A slide's table plate runs along a fixed, painted sheet cover that collects grinding dust and spatter. Something at each end of the plate should sweep the cover without scratching it.
- It is clamped between the plate's end face and a stainless strip, 236 mm wide and 9 mm high. Three M3 screws pass through on the strip's centre line, at the middle and 88 mm to each side.
- The cover's top is 8 mm below that line. It is flat for 106.9 mm to each side of the middle, then bends down.
- The cheeks leave 237 mm between them.
- Stroke 300 mm, up to 200 mm/s. It should drag lightly and be cheap to replace.
- Two to a slide, so 600 a year, plus spares.

The sweeping edge must touch the flat of the cover but not its bends, where it would fold. So the lower part is 210 mm wide, 105 mm to each side, and leaves 1.9 mm of the flat unswept beside each bend. The upper part widens to 236 mm and matches the strip that clamps it.

Felt suits a painted surface: it gives way over a bead of spatter and holds fine dust. But grinding dust is grit, and a felt edge full of it scratches paint, so the wiper must be brushed out regularly and changed once its edge stays gritty. I make it 2 mm thick and let it reach 8.6 mm below the screw line. The cover is at 8 mm, so the edge is pressed by 0.6 mm, which keeps contact with little drag. Only about 4 mm hangs free under the strip, so it can't fold far when the slide reverses.

It is laser-cut from sheet, with the three 3.4 mm screw holes in the same cut. That needs no die, and spares can be cut in any number.

The part in FreeCAD (millimetres):

```python
"""Wiper."""

import FreeCAD as App
import Part
from FreeCAD import Vector

COVER_Z = 110
STRIP_W = 236
STRIP_H = 9
STRIP_Z = 118
STRIP_SCREW_Y = (-88, 0, 88)
WIPER_T, WIPER_W, WIPER_PRESS = 2, 210, 0.6
CLEARANCE = {2.5: 2.9, 3: 3.4, 4: 4.5, 5: 5.5, 6: 6.6, 10: 11}


def outline(corners):
    """A face through (u, v) corners."""
    points = [Vector(u, v, 0) for u, v in corners]
    return Part.Face(Part.makePolygon(points + points[:1]))


def both_sides(half):
    return half + [(-u, v) for u, v in half[::-1]]


WIPER_OUTLINE = both_sides([(WIPER_W / 2, COVER_Z - WIPER_PRESS - STRIP_Z), (WIPER_W / 2, -STRIP_H / 2), (STRIP_W / 2, -STRIP_H / 2), (STRIP_W / 2, STRIP_H / 2)])
STRIP_HOLES = [(y, 0) for y in STRIP_SCREW_Y]
corners = WIPER_OUTLINE
thickness = WIPER_T
holes = STRIP_HOLES
hole_d = CLEARANCE[3]

piece = outline(corners).extrude(Vector(0, 0, thickness))
piece = piece.cut([Part.makeCylinder(hole_d / 2, thickness + 2, Vector(u, v, -1)) for u, v in holes])

result = piece
Part.show(result)
```
